A slipping gear drive needs the part that passes spring force onto its friction washer. 60 a year.

Heights are from the washer's upper face.
- Washer: bronze, 20.3 mm bore, 26 mm outside. The part must press on all of it.
- Shaft: 12 mm, with a round-ended key, 4 mm wide, that stands 1.5 mm proud and ends at 4.25 mm. The part turns with the shaft but must be free to slide along it.
- Above: a shaft collar at 10.05 mm, and under it three disc springs that take 5.55 mm when they give the wanted 1,500 N. The lowest spring stands on its outer edge, 23 to 25 mm in diameter, and mustn't touch the key.
- Torque: half of the drive's 3.6 N m.
- It runs in grease.

The height isn't free: 10.05 mm less 5.55 mm of springs leaves 4.5 mm. That also covers the key's end by 0.25 mm, so the spring can't ride on it.

I make a plain ring of C45, turned from bar, 26 mm outside to match the washer. The spring's edge presses at 23 to 25 mm, directly over the washer, so the ring is squeezed and hardly bent.

A broached keyway, 4.05 mm wide and 1.8 mm deep, leaves 0.3 mm over the key. 1.8 N m at about 6.75 mm is 267 N. The key's straight flank reaches 2.25 mm into the ring: 267/(2.25 x 1.5) = 79 MPa, which C45 carries unhardened. The 12.015 mm bore slides on the shaft, and its upper edge has a 0.5 mm chamfer. At exactly 12 and 4 mm, bore and keyway would have no play over shaft and key, and the ring could jam. So the bore is 12 G7, which is 12.006 to 12.024 mm, as an H7 bore may still come out at 12 mm. The keyway is 4 D10, which is 4.03 to 4.078 mm wide.

The part in FreeCAD (millimetres):

```python
"""Pressure ring."""

import FreeCAD as App
import Part
from FreeCAD import Vector

lead_in = 0.5
keys = {10: (3, 1.8, 1.4), 12: (4, 2.5, 1.8)}  # DIN 6885 by shaft: width, depth in the shaft, depth in the hub
shaft_d = 12
slip_d = 26
slip_ring_t = 4.5
bore_play = 0.015  # the bore over the shaft, 12 G7
keyway_play = 0.05  # the keyway over the key's width, 4 D10


def keyway(bore, height):
    width, _, depth = keys[bore]
    width += keyway_play
    return Part.makeBox(bore / 2 + depth, width, height, Vector(0, -width / 2, 0))


bore_r = (shaft_d + bore_play) / 2
section = Part.makePolygon([
    Vector(bore_r, 0, 0),
    Vector(slip_d / 2, 0, 0),
    Vector(slip_d / 2, 0, slip_ring_t),
    Vector(bore_r + lead_in, 0, slip_ring_t),
    Vector(bore_r, 0, slip_ring_t - lead_in),
    Vector(bore_r, 0, 0),
])
ring = Part.Face(section).revolve(Vector(0, 0, 0), Vector(0, 0, 1), 360)
ring = ring.cut(keyway(shaft_d, slip_ring_t)).removeSplitter()

result = ring
Part.show(result)
```
